A small brushed motor drives a servo's gear train through this pinion. Heights are from the motor's front face.
- Motor shaft: 1.5 mm, with a knurl 1.6 mm across from 1.2 to 2.5. The pinion must hold on it without glue.
- Mating wheel (acetal): 53 teeth, module 0.3, 20°, shift +0.23, addendum 0.95 modules, height 1.4 to 2.4, floating up to 0.2 higher. Centres 9.6 mm, ratio 10:53.
- Motor and pinion go in together through a round opening that narrows to 4.2 mm and is closed at 3.1.
- 3.0 mN m at stall, about 16,000 rpm, both directions.
- Greased, −10 to 50 °C.
- Quantity: 100,000 a year.

Ten teeth at module 0.3 leave very little metal round a 1.5 mm bore. A profile shift of +0.3 helps: it limits undercut and raises the roots to 2.43 mm, for a wall of 0.47 mm. Moulded plastic that thin would creep or split on a knurl 0.1 mm oversize, so the pinion is brass. The blank is turned and drilled from rod, then hobbed on its own bore so the teeth run true at 16,000 rpm.

It is 3.78 mm over the tips and passes the 4.2 mm opening with the motor. Its length of 1.6 mm, from 1.2 to 2.8, covers the wheel wherever it floats and stops 0.3 mm short of the closed end. The tooth load is only 2.0 N at stall, so the grip sets the length more than the teeth do. The bore's lower end is chamfered to start on the shaft.

CAD program (build123d, mm):

```python
"""Motor pinion. z = 0 is its lower end, 1.2 mm above the motor's front face."""

from math import acos, cos, pi, radians, sin, tan
from build123d import *

draft_angle = 0.5
meshes = [(0.3, (10, 53), (0.3, 0.23), (1.0, 0.95), 0.22, 1.0),
          (0.3, (11, 52), (0.55, 0.0), (0.9, 1.2), 0.22, 1.7),
          (0.4, (12, 36), (0.35, -0.3), (1.0, 1.0), 0.15, 2.4),
          (0.5, (12, 32), (0.2, -0.2), (1.0, 1.0), 0.1, 3.7)]
pressure_angle = 20
tip_clearance = 0.3
PINION = 0
modules, tooth_counts, shifts, addenda, backlashes, face_widths = zip(*meshes)
pin_chamfer = 0.15
motor_shaft_d = 1.5
pinion_h = 1.6
pinion_bore = motor_shaft_d
LOW, CENTRE = (Align.CENTER, Align.CENTER, Align.MIN), (0, 0)


def cone(at, z0, d0, z1, d1, mode=Mode.ADD):
    """A round feature about the upright through `at`, d0 across at height z0 and d1 at z1."""
    (low, d_low), (high, d_high) = sorted([(z0, d0), (z1, d1)])
    with Locations((*at, low)):
        if d_low == d_high:
            Cylinder(d_low / 2, high - low, align=LOW, mode=mode)
        else:
            Cone(d_low / 2, d_high / 2, high - low, align=LOW, mode=mode)


def boss(at, d, root_z, tip_z, angle=draft_angle, mode=Mode.ADD):
    """A drafted post, d across at its tip."""
    cone(at, tip_z, d, root_z, d + 2 * abs(tip_z - root_z) * tan(radians(angle)), mode)


def bore(at, d, mouth_z, floor_z, chamfer_by=0.0, angle=0.0):
    """A hole, d across at its floor, with a lead-in at its mouth."""
    boss(at, d, mouth_z, floor_z, angle, Mode.SUBTRACT)
    if chamfer_by:
        inward = chamfer_by if floor_z > mouth_z else -chamfer_by
        cone(at, mouth_z, d + 2 * chamfer_by, mouth_z + 2 * inward, d - 2 * chamfer_by, Mode.SUBTRACT)


def polar(r, angle):
    return r * cos(angle), r * sin(angle)


def gear_outline(mesh, member):
    """Involute teeth with rounded roots, the first on +x, of a mesh's pinion (member 0) or wheel (member 1)."""
    module, teeth, moved = modules[mesh], tooth_counts[mesh][member], shifts[mesh][member]
    addendum, dedendum = addenda[mesh][member], addenda[mesh][1 - member] + tip_clearance
    pressure, pitch_r = radians(pressure_angle), module * teeth / 2
    base, tip, root = pitch_r * cos(pressure), pitch_r + module * (addendum + moved), pitch_r - module * (dedendum - moved)
    foot = max(base, root + 0.2 * module)
    thickness = module * (pi / 2 + 2 * moved * tan(pressure) - backlashes[mesh] / 2)

    def half_angle(r):
        slope = acos(base / r)
        return thickness / (2 * pitch_r) + tan(pressure) - pressure - tan(slope) + slope

    flank, step = (foot, (foot + tip) / 2, tip), 2 * pi / teeth
    with BuildSketch() as outline:
        with BuildLine():
            for centre in (k * step for k in range(teeth)):
                rising = [polar(r, centre - half_angle(r)) for r in flank]
                falling = [polar(r, centre + half_angle(r)) for r in reversed(flank)]
                ThreePointArc(*rising)
                Line(rising[-1], falling[0])
                ThreePointArc(*falling)
                ThreePointArc(falling[-1], polar(root, centre + step / 2), polar(foot, centre + step - half_angle(foot)))
        make_face()
    return outline.sketch


with BuildPart() as pinion:
    extrude(gear_outline(0, PINION), pinion_h)
    bore(CENTRE, pinion_bore, 0, pinion_h, pin_chamfer)

result = pinion.part
```
